- Fastens a printer's hot end in its plastic holder, so that it can be taken out from one side with a hex key.
- Datum: the holder's outer face, on the hot end's centre line, at the height of the upper collar's underside. Depth runs inward.
- Hot end: axis 14 mm deep. A neck 12 mm across and 6 high lies between two 16 mm collars. It sits at about 45 °C.
- Behind it the socket forms a vee with two faces at 45°.
- Holder: two level 10 mm bores, 8.5 mm either side, 4.6 below the datum, free to 20 mm deep. A slot 6.1 mm high and 18 deep joins them over the neck's height.
- Two M3 threaded inserts in the outer face, 17.5 mm either side, level with the bores.
- The filament pushes the hot end down with up to 60 N. It must not shift or rattle.
- Quantity: 150 a year.

I make it a yoke: a tongue 5.8 mm thick slides into the groove and reaches 3 mm past the neck's axis, so the upper collar rests on it along both sides. A ramp, 0.5 mm high and 2 long, leads it under the collar.

The 5 mm flange stops 0.3 mm short of the holder. Its two M3 screws therefore pull on the neck and not on the holder's face. About 200 N presses the collars into the vee, and friction holds (200 + 2 × 141) × 0.3 = 145 N, over twice the load.

Pilots on both sides of the tongue run in the 10 mm bores. They are oval with a flat top, 9.5 mm high and 9.2 wide: they bear underneath if friction gives way, and float sideways, so that the neck alone centres the yoke.

ABS bears 45 °C. It is printed solid, standing on its flange, which leaves the tongue's bearing face upright and free of support marks.

The part in build123d (millimetres):

```python
"""Hot end clamp. A yoke whose tongue lies in the heat sink's groove, under the upper collar. Its screws press the neck with about 200 N, so that friction alone holds 145 N.
The brief's datum lies at x = 0, y = 28, z = 58.6; z points up, and depth runs toward -y."""

from build123d import *

HOLE_SHRINK = 0.2  # a printed hole comes out up to so much small, and is drawn with that allowance
MOUNT_X = 8.5
MOUNT_Z = 54
MOUNT_ROOM = 10
BODY_D = 28
BASE_H = 13
BASE_Z = 53.5
BASE_FOOT = BASE_Z - BASE_H / 2
FILAMENT_Y = BODY_D / 2
LEAD_IN = 0.5
M3_HOLE = 3.2 + HOLE_SHRINK
RETAIN_W, RETAIN_T, RETAIN_GAP, RETAIN_PLAY, RETAIN_REACH = 43, 5, 0.3, 0.15, 3
TONGUE_T = 5.8
RETAIN_X = 17.5
RETAIN_SIDE, TONGUE_RAMP = 0.25, 2  # the pilots' relief on each side, and the length of the tongue's lead-in
RETAIN_Y = BODY_D + RETAIN_GAP + RETAIN_T
SINK_Z = 19.6
SINK_L = 42.7
COLLAR_D = 16
COLLAR_H = 3.7
GROOVE_D = 12
SINK_TOP = SINK_Z + SINK_L
GROOVE_TOP = SINK_TOP - COLLAR_H


def depth(y):
    """The upright plane at y; an extrusion from it runs toward -y, into the holder."""
    return Plane.XZ.offset(-y)


def both_sides(points):
    """A symmetric outline from its right half."""
    return points + [(-x, z) for x, z in reversed(points)]


tongue_foot, root, pilot = GROOVE_TOP - TONGUE_T, RETAIN_Y - RETAIN_T, MOUNT_ROOM / 2 - RETAIN_PLAY
long = root - FILAMENT_Y + RETAIN_REACH
with BuildPart() as clamp:
    with BuildSketch(depth(RETAIN_Y)):
        with Locations((0, MOUNT_Z)):
            RectangleRounded(RETAIN_W, MOUNT_ROOM - RETAIN_PLAY, 2)
        with Locations((-RETAIN_X, MOUNT_Z), (RETAIN_X, MOUNT_Z)):
            Circle(M3_HOLE / 2, mode=Mode.SUBTRACT)
    extrude(amount=RETAIN_T)
    # two pilots, flat on top, with the tongue between them; they are oval, so that they bear underneath and float sideways
    with BuildSketch(depth(root)):
        with Locations((-MOUNT_X, MOUNT_Z), (MOUNT_X, MOUNT_Z)):
            Ellipse(pilot - RETAIN_SIDE, pilot)
    extrude(amount=long)
    chamfer(clamp.edges().group_by(Axis.Y)[0], LEAD_IN)
    with Locations((0, root, GROOVE_TOP)):
        Box(2 * MOUNT_X, long - LEAD_IN, TONGUE_T, align=(Align.CENTER, Align.MAX, Align.MAX))
        Box(RETAIN_W, long, TONGUE_T, align=(Align.CENTER, Align.MAX, Align.MIN), mode=Mode.SUBTRACT)
    # ramp that leads the tongue under the upper collar
    with BuildSketch(Plane.YZ):
        with Locations((root - long, GROOVE_TOP)):
            Polygon((0, 0), (0, -LEAD_IN), (TONGUE_RAMP, 0), align=None)
    extrude(amount=RETAIN_W / 2, both=True, mode=Mode.SUBTRACT)
    # flared seat for the neck, and room for the lower collar
    for r, top in ((GROOVE_D / 2, GROOVE_TOP), (COLLAR_D / 2 + 2 * RETAIN_PLAY, tongue_foot)):
        with BuildSketch(Plane.XY.offset(BASE_FOOT)):
            with Locations((0, FILAMENT_Y)):
                Circle(r)
                Polygon(*both_sides([(r + LEAD_IN, -RETAIN_REACH), (r, 0)]), align=None)
        extrude(amount=top - BASE_FOOT, mode=Mode.SUBTRACT)

result = clamp.part
```
